Between neighbouring corners of a drone's propeller bumper there is a gap to be closed, in an upper and a lower tier. One piece should do for every place.

- It joins two posts 99.5 mm apart, each with an M3 screw on its axis.
- At each post it laps a flat guard strip, 9 mm wide and 2 mm thick. The screws leave 4 mm for both.
- These strips arrive pointing 21 degrees inward of the line between the posts.
- From the midpoint between the posts, the propeller axes lie 82.4 mm to each side and 85 mm inward. The propellers have a radius of 63.5 mm; stay 15 mm clear of them in plan.
- A flat wall meets the corners first, but table edges and posts can strike here. The craft weighs 1.06 kg and flies at 1 m/s indoors.
- Supply 12,000 a year, with spares that a pupil can fit.

A straight strip would close the gap, but its ends would meet the neighbouring strips at a 21 degree kink, and the lapped ends would splay. This one curves inward by 12 mm. It leaves each post at about 27 degrees, within 6 degrees of its neighbour's line, so the ends lie over each other.

Width and thickness match the neighbours: 9 x 2 mm, with round ends about 3.2 mm holes. The pile under each screw is then 4 mm. The strip lies flat, so a table edge meets its 9 mm width.

The material is polycarbonate, which gives and springs back under a knock. A router cuts the strip from sheet; a laser would char the edges of polycarbonate and leave them prone to crack under a knock. It is the same from either end and on either face, so a pupil has only to see that it curves inward.

CAD program (CadQuery, mm):

```python
"""Guard link."""

import math

import cadquery as cq

SHEET = 2
M3_CLEAR = 3.2
ARM_ANGLES = (45, 135, 225, 315)
MOTOR_R = 116.5
GUARD_R, GUARD_W, GUARD_SPAN = 91, 9, 66
LINK_SAG = 12
SIDE_POST_X = MOTOR_R * math.cos(math.radians(ARM_ANGLES[0])) + GUARD_R * math.cos(
    math.radians(ARM_ANGLES[0] + GUARD_SPAN)
)

ends = [(-SIDE_POST_X, 0), (SIDE_POST_X, 0)]

# the link's centre line is an arc of radius link_r through both ends
link_r = (SIDE_POST_X**2 + LINK_SAG**2) / (2 * LINK_SAG)
half_w = GUARD_W / 2
dx = half_w * SIDE_POST_X / link_r
dy = half_w * (link_r - LINK_SAG) / link_r

result = (
    cq.Workplane("XY")
    .moveTo(-SIDE_POST_X - dx, -dy)
    .threePointArc((0, -LINK_SAG - half_w), (SIDE_POST_X + dx, -dy))
    .threePointArc((SIDE_POST_X + dy, dx), (SIDE_POST_X - dx, dy))
    .threePointArc((0, -LINK_SAG + half_w), (-SIDE_POST_X + dx, dy))
    .threePointArc((-SIDE_POST_X - dy, dx), (-SIDE_POST_X - dx, -dy))
    .close()
    .pushPoints(ends)
    .circle(M3_CLEAR / 2)
    .extrude(SHEET)
)
```
